A quadcopter's four arm roots are clamped between two plates; this is the upper one. Datum: body centre, x across, y astern, mm.

- Arm roots, 30° off x: 3 mm dowels at (±48.4, ±67.3) and (±33.2, ±58.5), spacing varying ±0.07, ends flush and chamfered 0.3; M3 screws at (±43.6, ±64.5), (±38, ±61.3).
- Loads on an outer dowel: 583 N sideways by hand, 1.37 kN along the arm in a hard landing.
- M3 spacers: (±47, −25), (±44, 35). Bulkhead, 2.9 screws: (±29, −84).
- Board and shell posts, 4.2 spigots: (±15.25, ±15.25), (±24, −96), (±16.5, 40), (±16.5, 88).
- Radio, M2.5: (±14, −82), (±14, −44).
- Lead grommets, 9 mm: (±49, ±50), (45, −8). Battery leads rise at (±7, −27). A computer socket dips 0.2 below the top face at (0, 64).
- Body walls: x ±57, y −104 and 98; corners square to the arms, 81 from centre.
- 2,000 a year.

The plate must hold four arms in line and still let leads through. I choose 2 mm 6061-T6 sheet. The outer dowel bears on 3 x 1.7 mm, so 1.37 kN gives 268 MPa, just under the alloy's yield of about 276.

A laser cuts the outline, windows and screw holes. The dowel holes aim the arms, so they are milled in one set-up, together with the holes for the pressed-in posts. Each outer dowel has a round 3.02 hole that places the arm. The inner one has a slot 3.5 long along the arm, which takes the varying spacing but gives no more play across. A web of 2 mm remains between slot and screw hole.

The outline is 112 x 194, with corners cut square to the arms to clear the body. Thirteen windows save about 35 g. One passes the battery leads, and another gives the computer's socket room. All have 3 mm corner radii.

CAD program (CadQuery, mm):

```python
"""Upper plate."""

import math
import cadquery as cq

CORNERS = [(1, -1), (-1, -1), (-1, 1), (1, 1)]
ROOT_X, ROOT_Y = 67, 78
SWEEP = 30
TILT_Y = -124
YOKE_BACK = 30
DAMPER_L = 6
PLATE_T = 2
PLATE_HALF = 56
UPPER_ENDS = (-101, 93)
POSTS = [(s * x, y) for s in (1, -1) for x, y in ((47, -25), (44, 35))]
BROW_POSTS = [(24, -96), (-24, -96)]
BULKHEAD_Y = TILT_Y + YOKE_BACK + DAMPER_L
BULKHEAD_POSTS = [(s * 29, BULKHEAD_Y + 4) for s in (1, -1)]
LEAD_X, LEAD_Y, LEAD_WAY_D = 49, 50, 9
LEAD_WAYS, GIMBAL_WAY = [(sx * LEAD_X, sy * LEAD_Y) for sx, sy in CORNERS], (45, -8)
CLINCH_HOLE = 4.2
STACK = [(sx * 15.25, sy * 15.25) for sx, sy in CORNERS]  # the 30.5 mm M3 pattern of flight stacks
RADIO_Y = -63
RADIO_SCREWS = [(sx * 14, sy * 19) for sx, sy in CORNERS]
COMPUTER_Y = 64
COMPUTER_SCREWS = [(sx * 16.5, sy * 24) for sx, sy in CORNERS]
PLATE_INSIDE = 17
FORK_SCREWS = (-27, -33.5)
FORK_DOWELS = (-21.5, -39)
PLATE_DOWEL_HOLE = 3.02
PLATE_DOWEL_SLOT = 3.5  # a fork's outer dowel places it; the inner one only aims it, in a slot of this length along the arm


def both(half):
    """A closed outline from its right half."""
    return [*half, *[(-x, y) for x, y in reversed(half)]]


def polar(radius, angle):
    return radius * math.cos(math.radians(angle)), radius * math.sin(math.radians(angle))


def facet_x(y, inside):
    """Half the width at y between lines that stand square to the arms, so far inside their roots."""
    c, s = polar(1, SWEEP)
    return ROOT_X + ((ROOT_Y - abs(y)) * s - inside) / c


def facet_y(x, inside):
    c, s = polar(1, SWEEP)
    return ROOT_Y + ((ROOT_X - x) * c - inside) / s


HEADINGS = [math.degrees(math.atan2(sy * math.tan(math.radians(SWEEP)), sx)) for sx, sy in CORNERS]


def under_forks(places):
    points = []
    for (sx, sy), heading in zip(CORNERS, HEADINGS):
        for u in places:
            dx, dy = polar(u, heading)
            points.append((sx * ROOT_X + dx, sy * ROOT_Y + dy))
    return points


DOWEL_HOLES = under_forks(FORK_DOWELS[:1])
DOWEL_SLOTS = list(zip(under_forks(FORK_DOWELS[1:]), HEADINGS))


def chassis_plate(ends, windows, holes):
    front, back = ends
    shoulder = facet_y(PLATE_HALF, PLATE_INSIDE)
    outline = both([(facet_x(front, PLATE_INSIDE), front), (PLATE_HALF, -shoulder), (PLATE_HALF, shoulder), (facet_x(back, PLATE_INSIDE), back)])
    plate = cq.Workplane("XY").polyline(outline).close().extrude(PLATE_T).edges("|Z").fillet(3)
    for x0, x1, y0, y1 in windows:
        window = (
            cq.Workplane("XY")
            .center((x0 + x1) / 2, (y0 + y1) / 2)
            .rect(abs(x1 - x0), y1 - y0)
            .extrude(PLATE_T)
            .edges("|Z")
            .fillet(3)
        )
        plate = plate.cut(window)
    for d, places in [(3.4, under_forks(FORK_SCREWS) + POSTS), (PLATE_DOWEL_HOLE, DOWEL_HOLES), (3.2, BULKHEAD_POSTS), (LEAD_WAY_D, LEAD_WAYS), *holes]:
        plate = plate.pushPoints(places).circle(d / 2).cutThruAll()
    for place, heading in DOWEL_SLOTS:
        plate = plate.pushPoints([place]).slot2D(PLATE_DOWEL_SLOT, PLATE_DOWEL_HOLE, heading).cutThruAll()
    return plate


CLINCHED = STACK + BROW_POSTS + [(x, COMPUTER_Y + y) for x, y in COMPUTER_SCREWS]

windows = [(-9, 9, -88, -41), (-15, 15, -98, -91.5), (-11, 11, -35, -19), (-10, 10, -13, 30), (-11, 11, 43, 87),
           *[(s * x0, s * x1, y0, y1) for s in (1, -1) for x0, x1, y0, y1 in ((21, 37, -38, -3), (21, 37, 3, 33), (17, 28, 47, 81), (19, 27, -76, -46))]]

result = chassis_plate(UPPER_ENDS, windows, [(CLINCH_HOLE, CLINCHED), (LEAD_WAY_D, [GIMBAL_WAY]), (2.9, [(x, RADIO_Y + y) for x, y in RADIO_SCREWS])])
```
